Needed 5,000 times a year, this is the rigid internal gear of a 50:1 strain wave unit, with 102 teeth against a thin steel cup's 100, and it holds 48 N m in a crash. Measured from the unit's output face, the cup's teeth run from 21 to 26.5 mm with a tip radius of 21.69 mm; they rise 0.32 mm at depth 23.95 and 0.42 mm at the open end, and the unsprung cup must slide through. A housing ring meets it at 16.5 mm with a Ø49.5 H5 recess, floor at 14.0 mm, where a 47 x 1 O-ring needs 20% squeeze; the motor plate sits at 24.5 mm on a Ø49.5 h7 spigot, 2 mm high; the outside fits a Ø62 H7 bore, and on Ø56 pass ten M3 bolts and, midway between some of them, five M2 x 10 screws that reach 5 mm into the housing.

The teeth carry 48 / 0.0217 = 2.2 kN in a crash, shared by two zones. I choose ductile iron, turned from continuously cast tube and broached. Ahead of the teeth the bore is relieved to Ø45.6, wider than their Ø44.4 roots, so the broach runs through.

A tip radius of 21.70 mm lets the round cup pass with 0.01 mm to spare and gives 0.31 mm of mesh once it is sprung. The cup's tips reach 22.11 mm at the open end, so the roots lie at 22.2 mm. The flanks are straight at 28°, with tips eased by 0.10 mm so that entering teeth clear.

The nose ends at 14.8 mm, leaving the O-ring 0.8 mm. A Ø47.2 lip ahead of it stretches the O-ring slightly and holds it during assembly. The M2 heads bear at 21.5 mm, which puts 5 mm of screw into the housing and sinks the heads 1 mm below the rear face.

CAD program (CadQuery, mm):

```python
"""Circular spline. The rigid ring gear, with a spigot at each end."""

from math import cos, degrees, radians, sin, tan
import cadquery as cq

BODY_D = 62.0  # h7
JOINT_Z = 16.5  # where housing ring and circular spline meet
REAR_Z = 24.5  # rear mounting face
LENGTH = 26.5
EDGE = 0.3  # broken edges and lead-ins
BOLT_PCD, BOLTS, BOLT_HOLE_D, BOLT_SINK_D = 56.0, 10, 3.5, 4.3  # for the user's M3 through bolts
SPIGOT_D = 49.5  # h7 at the rear, for the motor plate; the same size centres the two rings
SPIGOT_PLAY = 0.004
M2 = dict(d=2.0, pitch=0.4, core=1.6, clear=2.4, head=3.8, key=1.5)
M2_CBORE_D = 4.3
RING_SCREWS = 5
RING_SCREW_Z = 21.5
RING_SCREW_ANGLE = 180 / BOLTS
BEARING_REAR_Z = 14.0
ORING_GAP = 0.8
LIP_D = 47.2
LIP_W = 0.6
RING_TEETH = 102
RING_TIP_R, RING_ROOT_R, RING_ROOT_FILLET = 21.7, 22.2, 0.08
RING_FLANK_ANGLE, RING_GAP = 28.0, 0.59  # the ring's straight flanks, and the gap's width where they begin
EASE, EASE_H = 0.1, 0.15  # over this height its tips curve away: they clear the cup's feet, and entering tips by 0.03 even at 48 N m
RING_TEETH_Z, RING_RELIEF_D = 20.0, 45.6
NOSE_Z = BEARING_REAR_Z + ORING_GAP  # the face that squeezes the O-ring


def polar(r, angle):
    return (r * cos(radians(angle)), r * sin(radians(angle)))


def ring_flank(r):
    """(radius, angle from the middle of the gap) on a flank of the circular spline."""
    below = RING_TIP_R + EASE_H - r
    return r, degrees((RING_GAP / 2 + below * tan(radians(RING_FLANK_ANGLE)) + EASE * (max(below, 0) / EASE_H) ** 2) / r)


def ring_gap():
    """One gap of the circular spline on +X, from its root to a little past the tips."""
    side = [polar(*ring_flank(r)) for r in (RING_TIP_R - EASE_H / 10, RING_TIP_R + EASE_H / 2, RING_TIP_R + EASE_H, RING_ROOT_R)]
    other = [(x, -y) for x, y in side]
    return (
        cq.Workplane("XY", origin=(0, 0, RING_TEETH_Z))
        .moveTo(*side[0])
        .threePointArc(side[1], side[2])
        .lineTo(*side[3])
        .lineTo(*other[3])
        .lineTo(*other[2])
        .threePointArc(other[1], other[0])
        .close()
        .extrude(LENGTH - RING_TEETH_Z)
        .faces(">X")
        .edges("|Z")
        .fillet(RING_ROOT_FILLET)
    )


def turned(*points):
    """A closed (r, z) outline, revolved about Z."""
    return cq.Workplane("XZ").polyline(points).close().revolve(360, (0, 0, 0), (0, 1, 0))


def rims(part, *places):
    """The round edges at these (r, z)."""
    return part.edges("%CIRCLE").filter(
        lambda edge: any(abs(edge.radius() - r) + abs(edge.Center().z - z) < 1e-4 for r, z in places)
    )


def sunk_hole(d, sink_d, z0, z1):
    """A hole through two faces, chamfered at both mouths."""
    r, sink = d / 2, sink_d / 2
    return turned((0, z0), (sink, z0), (r, z0 + sink - r), (r, z1 - sink + r), (sink, z1), (0, z1))


r, spigot, nose, relief = BODY_D / 2, SPIGOT_D / 2, (SPIGOT_D - SPIGOT_PLAY) / 2, RING_RELIEF_D / 2
ring = turned((relief, NOSE_Z - LIP_W), (LIP_D / 2, NOSE_Z - LIP_W), (LIP_D / 2, NOSE_Z), (nose, NOSE_Z), (nose, JOINT_Z), (r, JOINT_Z),
              (r, REAR_Z), (spigot, REAR_Z), (spigot, LENGTH), (RING_TIP_R, LENGTH), (RING_TIP_R, RING_TEETH_Z), (relief, RING_TEETH_Z))
ring = rims(ring, (nose, NOSE_Z), (r, JOINT_Z), (r, REAR_Z), (spigot, LENGTH), (RING_TIP_R, RING_TEETH_Z)).chamfer(EDGE)

bolt_hole = sunk_hole(BOLT_HOLE_D, BOLT_SINK_D, JOINT_Z, REAR_Z).val()
ring = ring.cut(
    cq.Workplane("XY").polarArray(BOLT_PCD / 2, 0, 360, BOLTS).eachpoint(lambda loc: bolt_hole.moved(loc), True)
)
ring = (
    ring.copyWorkplane(cq.Workplane("XY", origin=(0, 0, REAR_Z)))
    .polarArray(BOLT_PCD / 2, RING_SCREW_ANGLE, 360, RING_SCREWS)
    .cboreHole(M2["clear"], M2_CBORE_D, REAR_Z - RING_SCREW_Z)
)

gap = ring_gap().val()
ring = ring.cut(
    cq.Workplane("XY").polarArray(0, 180 / RING_TEETH, 360, RING_TEETH).eachpoint(lambda loc: gap.moved(loc), True)
)

result = ring
```
